Lower half of a slide-in battery case for a small aircraft. Datum: tray floor at the bulkhead, on the centreline; y aft, z up.

- Rails: 58.6 mm apart up to z 3.5, 54.6 above, ending at y 148. A latch stands at y 157.
- A rib on the tray, 1.6 wide and 1.7 high, at x 22.3, y 94.5 to 127, must allow one way of entry only.
- Eight cells, 21.3 x 70.5: axes at x ±11.3, z 12.5 and 35.1; front ends at y 12.2 and 83.3. Joining tabs hang between the blocks.
- Upright board, 44 x 43 x 1.6, rear face at y 9.1, underside at z 2.3. Its lower corner on the +x side is notched from x 19.2 outward, up to z 4.4.
- Its socket, 24 x 7.5, underside at z 6.5, reaches to y -9.1 through a window 1.7 mm larger all round. Ears 2 mm wide and thick, front at y 2, take the plugging force.
- Lid joint at z 14.2, bonded, rainproof.
- Pack 650 g; 150 a year.

Cells, board, socket and rails all want their own seats, and at 150 a year no mould pays for them. I print the tub in PA12 by laser sintering, with 1.4 mm walls.

Flanges 2 mm wide and 3 mm high run in the rails and keep the pack down on the tray. Cross ribs shaped to the cells hold the lower row, and two sills and a keel stiffen the floor. The keel is cut away between the blocks for the tabs.

The tray's rib needs a groove 2 mm deep, more than the floor is thick. So the groove runs inside a raised sill, which leaves 1.8 mm over it and keeps the case closed. It is on one side only and open to the front, so a reversed pack is stopped.

At the front a 1.2 mm shroud lies under and beside the socket and enters the window with 0.3 mm play. Ribs behind the socket's ears take the plugging force off the solder. A 2 mm high lip inside the edge centres the lid and holds the glue.

CAD program (CadQuery, mm):

```python
"""Battery tub. The brief's datum, the tray floor at the bulkhead, lies at y -50.3, z 44 here."""

import cadquery as cq

PCB = 1.6
TRAY_Z = 44
RAIL_END = 98
BULKHEAD_Y = -50.3
KEY_X = 22.3
KEY_W = 1.6
KEY_H = 1.7
KEY_YS = (45, 76)
KEY_PLAY = 0.5
PACK_BOARD, PACK_BOARD_Y = (44, 43), -41.2
PACK_X, PACK_FRONT, PACK_REAR, PACK_Z, PACK_TOP, PACK_SPLIT, PACK_WALL, PACK_R = 27, BULKHEAD_Y + 0.5, 106.7, 44.2, 91.4, 58.2, 1.4, 4
PACK_KEEL, PACK_SILL = (2, 5), (20, 2.4)  # ribs along the floor: width and height, place and height
PACK_MID, PACK_FLANGE = (PACK_Z + PACK_TOP) / 2, (2, 3)
KEY_SILL_X, KEY_SILL_Z = KEY_X - KEY_W / 2 - KEY_PLAY - 1.2, PACK_Z + PACK_WALL + PACK_SILL[1]  # inner face and top of the sill over the key's groove
CELL_L = 70.5
CELL_SEAT_D = 21.6
CELL_PITCH = 22.6
CELL_Y = -38.1
STRAP_T = 0.3
CONTACT_W = 24
CONTACT_Z = 50.5
CONTACT_H = 7.5
CONTACT_FACE = -61
SNOUT_FACE = CONTACT_FACE + 0.8
SNOUT_WALL = 1.4
SOCKET_EAR = (2, 2)

CELL_AXES = [(s * CELL_PITCH / 2, PACK_MID - CELL_PITCH / 2) for s in (1, -1)]  # the lower cells
CELL_BLOCKS = (CELL_Y, CELL_Y + CELL_L + 2 * STRAP_T)


def box(x0, x1, y0, y1, z0, z1):
    """A box between its limits."""
    return cq.Workplane("XY").box(x1 - x0, y1 - y0, z1 - z0, centered=False).translate((x0, y0, z0))


def contact_frame(grown):
    """The battery socket's section, grown all round."""
    return (
        cq.Sketch()
        .rect(CONTACT_W + 2 * grown, CONTACT_H + 2 * grown)
        .vertices()
        .fillet(0.8 + grown / 2)
    )


def pack_block(z0, z1, inset=0):
    """The pack's rounded plan, inset all round, between two heights."""
    return (
        cq.Workplane("XY", origin=(0, (PACK_FRONT + PACK_REAR) / 2, z0))
        .rect(2 * (PACK_X - inset), PACK_REAR - PACK_FRONT - 2 * inset)
        .extrude(z1 - z0)
        .edges("|Z")
        .fillet(PACK_R - inset)
    )


def cradle(y, z0, z1, half):
    """A rib across the case, shaped to the cells."""
    cells = cq.Workplane("XZ", origin=(0, y, 0)).pushPoints(CELL_AXES).circle(CELL_SEAT_D / 2).extrude(2, both=True)
    return box(-half, half, y - 0.8, y + 0.8, z0, z1).cut(cells)


def board_guides(z0, z1, half):
    y0, y1 = PACK_BOARD_Y - PCB, PACK_BOARD_Y
    inner, slot = PACK_BOARD[0] / 2 - 1, PACK_BOARD[0] / 2 + 0.2
    return (
        box(inner, half, y0 - 1.4, y1 + 1.45, z0, z1)
        .union(box(-half, -inner, y0 - 1.4, y1 + 1.45, z0, z1))
        .cut(box(-slot, slot, y0 - 0.15, y1 + 0.15, z0, z1))
    )


def snout(z0, z1):
    """The socket's shroud between two heights, with a lead-in for the bulkhead's window."""
    middle = CONTACT_Z + CONTACT_H / 2
    lead_in = (
        cq.Workplane("XZ", origin=(0, SNOUT_FACE + 2, middle))
        .placeSketch(
            contact_frame(SNOUT_WALL),
            contact_frame(SNOUT_WALL - 0.4).moved(cq.Location(cq.Vector(0, 0, 2))),
        )
        .loft()
    )
    return (
        cq.Workplane("XZ", origin=(0, PACK_FRONT + 0.5, middle))
        .placeSketch(contact_frame(SNOUT_WALL))
        .extrude(PACK_FRONT - SNOUT_FACE - 1.5)
        .union(lead_in)
        .intersect(box(-PACK_X, PACK_X, SNOUT_FACE, 0, z0, z1))
    )


EAR_Y = PACK_FRONT + PACK_WALL + 0.15  # front face of the socket's ears

floor, half, key = PACK_Z + PACK_WALL, CONTACT_W / 2 + 0.2, KEY_W / 2 + KEY_PLAY

flange_x = PACK_X + PACK_FLANGE[0]
flange = (
    cq.Workplane("XY", origin=(0, 0, PACK_Z))
    .polyline([
        (PACK_X - 1, PACK_FRONT + 4),
        (flange_x, PACK_FRONT + 10),
        (flange_x, RAIL_END),
        (-flange_x, RAIL_END),
        (-flange_x, PACK_FRONT + 10),
        (-PACK_X + 1, PACK_FRONT + 4),
    ])
    .close()
    .extrude(PACK_FLANGE[1])
)

part = (
    pack_block(PACK_Z, PACK_SPLIT)
    .union(flange)
    .cut(pack_block(floor, PACK_SPLIT - 1.5, PACK_WALL))
    .union(pack_block(PACK_SPLIT, PACK_SPLIT + 2, PACK_WALL + 0.25))
    .cut(pack_block(PACK_SPLIT - 1.5, PACK_SPLIT + 2, PACK_WALL + 1.15))
    .cut(box(-20, 20, PACK_REAR - PACK_WALL - 2, PACK_REAR - PACK_WALL, floor, PACK_SPLIT + 2))
)

for start in CELL_BLOCKS:
    for share in (0.15, 0.85):
        part = part.union(cradle(start + share * CELL_L, floor - 0.5, floor + 5, PACK_X - 1))

for x, height in ((0, PACK_KEEL[1]), PACK_SILL, (-PACK_SILL[0], PACK_SILL[1])):
    part = part.union(box(x - PACK_KEEL[0] / 2, x + PACK_KEEL[0] / 2, CELL_Y, PACK_REAR - PACK_WALL, floor, floor + height))
part = part.cut(box(-PACK_KEEL[0], PACK_KEEL[0], CELL_BLOCKS[1] - 2.5, CELL_BLOCKS[1] + 2, floor, floor + PACK_KEEL[1]))  # room for the straps' tabs
part = part.union(board_guides(floor, PACK_SPLIT, PACK_X - 1))

# Groove of the tray's key, on one side only, in a wider sill that runs unbroken under the board's notched corner
sill = pack_block(floor, KEY_SILL_Z, 1).intersect(
    box(KEY_SILL_X, PACK_X, PACK_FRONT, PACK_REAR - PACK_R, floor, KEY_SILL_Z)
)
part = part.union(sill).cut(
    box(KEY_X - key, KEY_X + key, PACK_FRONT, KEY_YS[1] + 5, PACK_Z, TRAY_Z + KEY_H + KEY_PLAY)
)

# Shroud of the socket, and the ribs that back its ears
ear_x, socket_z = half + SOCKET_EAR[0], CONTACT_Z - 0.2
part = (
    part.union(snout(PACK_Z, PACK_SPLIT))
    .union(box(-half - 4, half + 4, PACK_FRONT + 1, EAR_Y + SOCKET_EAR[1] + 1.5, floor, PACK_SPLIT))
    .cut(box(-ear_x, ear_x, EAR_Y - 0.15, EAR_Y + SOCKET_EAR[1] + 0.15, socket_z, socket_z + 12))
    .cut(box(-half, half, SNOUT_FACE, PACK_BOARD_Y - PCB, socket_z, socket_z + 12))
)

result = part
```
